Two tie bars of a camera lift meet at the elbow and turn about one common axis. What carries them there is needed 100 times a year.

Measured along the axis from the elbow case's outer face:
- Each bar has two sealed 12 x 28 x 8 mm bearings side by side, then a 5 mm spacer against the inner ring on the case's side. The two sets, 21 mm each, stand one behind the other outside the case. The inner rings must be clamped together, and the outer rings must stay free.
- The case, in aluminium, offers a 12 mm bore 18 mm deep. Behind it is a round room 26 mm across and 16 mm deep, open to a socket spanner.
- The inner bar pulls with 1.1 kN, 3.2 kN at peak, 13 mm from the face. The outer bar stays below 0.1 kN, 34 mm from it.
- There is no play allowed, since it would show at the camera. Rain reaches the outer end.

A pin held at one end bends most where it enters the case: 3.2 kN x 13 mm is about 42 N m. On a 12 mm shank that makes 250 MPa, so mild steel would be near its limit. I turn the pin from 42CrMo4, bought quenched and tempered, and blacken it.

The 59.5 mm shank passes both bars and fills the case's bore, ending 0.5 mm short of the bore's end. An M10 nut in the room behind can therefore draw the whole stack tight. It needs a washer under it, 20 mm across and 2 mm thick, or it would dent the aluminium. At 45 N m it pulls about 22 kN, which puts roughly 490 MPa in the 7.6 mm neck before the thread.

A 17 mm collar, 0.5 mm high, presses only on the first inner ring. The head is 36 mm across, so it shields the bearing from rain without touching its outer ring. Six small holes in it take a pin spanner, which keeps the head down to 4 mm thick.

The part in CadQuery (millimetres):

```python
"""Elbow pin."""

import math
import cadquery as cq


def polar(r, angle):
    return r * math.cos(math.radians(angle)), r * math.sin(math.radians(angle))


def ring(pcd, count, start=0):
    return [polar(pcd / 2, start + 360 * k / count) for k in range(count)]


BAR_T = 20
EYE_GAP = 1
PIN_D, PIN_HEAD_D, PIN_HEAD_T, PIN_COLLAR_D, PIN_HOLES = 12, 36, 4, 17, ring(16, 6)
PIN_SEAT = 18
WRIST_SEAT = 8
PIN_NECK = 2.5
PIN_THREAD = 11


PINS = {"Pivot pin": (1, WRIST_SEAT), "Shoulder pin": (1, PIN_SEAT), "Elbow pin": (2, PIN_SEAT)}  # bars that each carries, and its seat


def pin_shank(name):
    bars, deep = PINS[name]
    return bars * (BAR_T + EYE_GAP) + deep - 0.5


def pivot_pin(name):
    """Z = 0 is the first bearing's face. The shank takes the bending in its seat; a pin spanner holds the head."""
    shank = pin_shank(name)
    return (
        cq.Workplane("XY", origin=(0, 0, 0.5))
        .circle(PIN_HEAD_D / 2).extrude(PIN_HEAD_T)
        .faces(">Z").edges().chamfer(1)
        .faces("<Z").workplane().circle(PIN_COLLAR_D / 2).extrude(0.5)
        .faces("<Z").workplane().circle((PIN_D - 0.02) / 2).extrude(shank)
        .faces("<Z").edges().chamfer(0.3)
        .faces("<Z").workplane().circle(7.6 / 2).extrude(PIN_NECK)
        .faces("<Z").workplane().circle(10 / 2).extrude(PIN_THREAD)
        .faces("<Z").edges().chamfer(1)
        .faces(">Z").workplane(origin=(0, 0, 0)).pushPoints(PIN_HOLES).hole(3.2, PIN_HEAD_T + 0.5 - 2)
    )


result = pivot_pin("Elbow pin")
```
